This shaft carries a wiping pad's wheel and takes its torque from a plastic gear. z is measured from the glass.

- Wheel: hexagonal socket, 7.1 mm across flats at its floor, z 8.5, and 7.24 mm at its mouth, z 15; held from below by an M3 screw that reaches up to z 14.7.
- Thrust washer, bore 8.1 mm, at z 15 to 16.
- Lower bush: bore 8 mm, z 16 to 24.
- Catch washer, bore 8.1 mm, top at z 26. It must stop the shaft when the robot is pulled off the glass.
- Gear: hexagonal bore, 8.96 mm across flats, z 26.3 to 31.5, pressed on from above.
- Upper bush: bore 6 mm, z 31.9 to 35.9.

Peak torque is 1.65 N m, at about 65 rpm. The lower end sees damp cloths and cleaning fluid. We build 100,000 a year.

Both ends of the torque path are hexagons, so I start from hexagon bar, 9 mm across flats. The bar's own flats drive the gear and need no cutting. On a full-size bar 0.04 mm of interference holds it. Drawn bar to h11 may be 0.09 mm under, which leaves the gear up to 0.05 mm loose; the flats still drive it, and between catch washer and upper bush it can shift by only 5.9 - 5.2 = 0.7 mm. But it is meant to be pressed on, and on such a bar it isn't. So the gear's bore must get a crush rib, 0.1 mm high, down the middle of each flat: 8.96 - 0.2 = 8.76 mm across the ribs, which is 0.15 mm tight even on the smallest bar, 8.91 mm.

Both journals are turned in one chucking, which keeps them in line: 7.94 mm for the lower bush and 5.94 mm for the upper. The step from round to hexagon at z 26.3 is the shoulder that lands on the catch washer, 0.3 mm below it.

The wheel's 7 mm hexagon is then milled up to z 15.3. It is the weakest section: 16 x 1,650 x 7 / (π x (7⁴ - 3⁴)) = 25.4 MPa in torsion, taking it as a 7 mm round bar with the screw's 3 mm hole through it, which is low for steel.

Stainless 303 resists the damp and cuts freely. The end is tapped M3 for 7.5 mm, so the screw, 6.2 mm in, clamps the wheel before it runs out of thread.

CAD program (CadQuery, mm):

```python
"""Output shaft. Turned from hexagon bar."""

import math

import cadquery as cq

SHAFT_Z, SHAFT_TOP, SHAFT_PLAY, SHAFT_CHAMFER = 8.5, 35.6, 0.06, 0.4
WHEEL_HEX, WHEEL_HEX_TOP = 7, 15.3
GEAR_HEX, GEAR_HEX_Z, GEAR_HEX_TOP = 9, 26.3, 31.6
SHAFT_THREAD = 3
SHAFT_TAP_DRILL = 2.5
SHAFT_THREAD_L = 7.5
SHAFT_HOLE_L = 10.5
LOWER_BUSH = dict(bore=8, outside=12, length=8, flange=16)
UPPER_BUSH = dict(bore=6, outside=10, length=4)


def turned(*points):
    """A solid of revolution about z from (r, z) corners."""
    return cq.Workplane("XZ").polyline(points).close().revolve(360, (0, 0, 0), (0, 1, 0))


lower, upper, c = (LOWER_BUSH["bore"] - SHAFT_PLAY) / 2, (UPPER_BUSH["bore"] - SHAFT_PLAY) / 2, SHAFT_CHAMFER
land = GEAR_HEX / 2 - 0.1
across_corners = 1 / math.cos(math.radians(30))  # of a hexagon 1 across flats
wheel_hex = (
    cq.Workplane("XY", origin=(0, 0, SHAFT_Z))
    .circle(GEAR_HEX)
    .polygon(6, WHEEL_HEX * across_corners)
    .extrude(WHEEL_HEX_TOP - SHAFT_Z)
)
shaft = (
    cq.Workplane("XY", origin=(0, 0, SHAFT_Z))
    .polygon(6, GEAR_HEX * across_corners)
    .extrude(SHAFT_TOP - SHAFT_Z)
    .intersect(turned((0, SHAFT_Z), (lower - c, SHAFT_Z), (lower, SHAFT_Z + c), (lower, GEAR_HEX_Z), (land + 1, GEAR_HEX_Z), (land + 1, GEAR_HEX_TOP - 1), (land, GEAR_HEX_TOP),
                      (upper, GEAR_HEX_TOP), (upper, SHAFT_TOP - c), (upper - c, SHAFT_TOP), (0, SHAFT_TOP)))
    .cut(wheel_hex)
    .cut(turned((0, SHAFT_Z), (SHAFT_THREAD / 2, SHAFT_Z), (SHAFT_THREAD / 2, SHAFT_Z + SHAFT_THREAD_L), (SHAFT_TAP_DRILL / 2, SHAFT_Z + SHAFT_THREAD_L),
                (SHAFT_TAP_DRILL / 2, SHAFT_Z + SHAFT_HOLE_L - 0.75), (0, SHAFT_Z + SHAFT_HOLE_L)))
)

result = shaft
```
